- Planet gear of a reducer's slowest stage, turning at 64 rpm on its pin.
- Meshes with a 24-tooth sun and a 96-tooth ring, both module 1, 20°; orbit radius 30 mm. Up to 1,730 N at each mesh, so 3,460 N on the pin.
- Backlash 0.06 mm in both meshes; the teeth of sun and ring already give 0.035 mm of it.
- Pin: 11.98 mm, with 18 loose needles, 2.5 mm thick, that roll directly in the gear. Play 0.01 mm.
- Side faces of the carrier are 23.2 mm apart, with a 0.46 mm washer at each.
- The ring's tips lie on 94.5 mm.
- Grease for life. No finishing of tooth flanks after hardening.
- Four per reducer, 2,400 a year.

The orbit and the sun fix 36 teeth, with tips at 38 mm. Both the flanks and the bore must be hard, since the needles use the bore as their outer race. Case-hardened 16MnCr5 gives that over a tough core. The blank is turned and hobbed, then hardened.

The flanks keep their hobbed shape, so the backlash is cut in beforehand: these teeth are thinned by 0.025 mm, the rest of the 0.06. The bore can be ground, to 11.98 + 5 + 0.01 = 16.99 mm, and so can the faces. The bore's tolerance lies below its size, because needles of a smaller grade can add play but never remove it.

The width is 22 mm, which fills the room between the washers but for 0.28 mm of end play. Between bore and tooth roots the rim is 8.25 mm thick. Chamfered tips at both ends help the gear slide into mesh.

The model, in CadQuery:

```python
"""Output planet."""

import math
import cadquery as cq

BREAK = 0.3  # broken edges
LEAD = 0.5  # chamfer of the tooth tips at both ends
NEEDLE_D = 2.5
NEEDLE_PLAY = 0.01  # set by the needles' grade
MODULE, PRESSURE_ANGLE = 1, 20
PLANET_TEETH = 36
THINNING = 0.035  # on the teeth of suns and ring; the planets' teeth take the rest of each stage's backlash
PLANET_D = MODULE * (PLANET_TEETH + 2)
PIN_D = 12
PIN_PLAY = 0.02  # off the pin's diameter, so that the carrier's loose side plate slides over it
RACE_D = PIN_D - PIN_PLAY
PLANET_BORE = RACE_D + 2 * NEEDLE_D + NEEDLE_PLAY
WIDTH, BACKLASH = 22, 0.06


def polar(radius, angle):
    return radius * math.cos(math.radians(angle)), radius * math.sin(math.radians(angle))


def tooth_points(k, steps=4):
    """Tooth k, anticlockwise: its rising flank, its crest, its falling flank, and the bottom of the gap after it."""
    radius, alpha = MODULE * PLANET_TEETH / 2, math.radians(PRESSURE_ANGLE)
    thickness = math.pi * MODULE / 2 - (BACKLASH - THINNING)
    low, head = radius - 1.25 * MODULE, radius + MODULE
    foot = math.hypot(radius * math.cos(alpha), radius * math.sin(alpha) - MODULE / math.sin(alpha))
    base, middle = radius * math.cos(alpha), k * 360 / PLANET_TEETH

    def half_angle(r):
        roll = math.acos(base / r)
        return math.degrees(thickness / (MODULE * PLANET_TEETH) + math.tan(alpha) - alpha - math.tan(roll) + roll)

    radii = [foot + (head - foot) * i / steps for i in range(steps + 1)]
    rising = [polar(r, middle - half_angle(r)) for r in radii]
    falling = [polar(r, middle + half_angle(r)) for r in reversed(radii)]
    return rising, polar(head, middle), falling, polar(low, middle + 180 / PLANET_TEETH)


def tooth_outline():
    outline = cq.Workplane("XY").moveTo(*tooth_points(0)[0][0])
    for k in range(PLANET_TEETH):
        rising, crest, falling, bottom = tooth_points(k)
        following = tooth_points((k + 1) % PLANET_TEETH)[0][0]
        outline = (
            outline.spline(rising[1:], includeCurrent=True)
            .threePointArc(crest, falling[0])
            .spline(falling[1:], includeCurrent=True)
            .threePointArc(bottom, following)
        )
    return outline.close()


planet = (
    cq.Workplane("XY")
    .circle(PLANET_D / 2)
    .circle(PLANET_BORE / 2)
    .extrude(WIDTH)
    .edges(cq.selectors.RadiusNthSelector(-1))
    .chamfer(LEAD)
    .edges(cq.selectors.RadiusNthSelector(0))
    .chamfer(BREAK)
    .intersect(tooth_outline().extrude(WIDTH))
)

result = planet
```
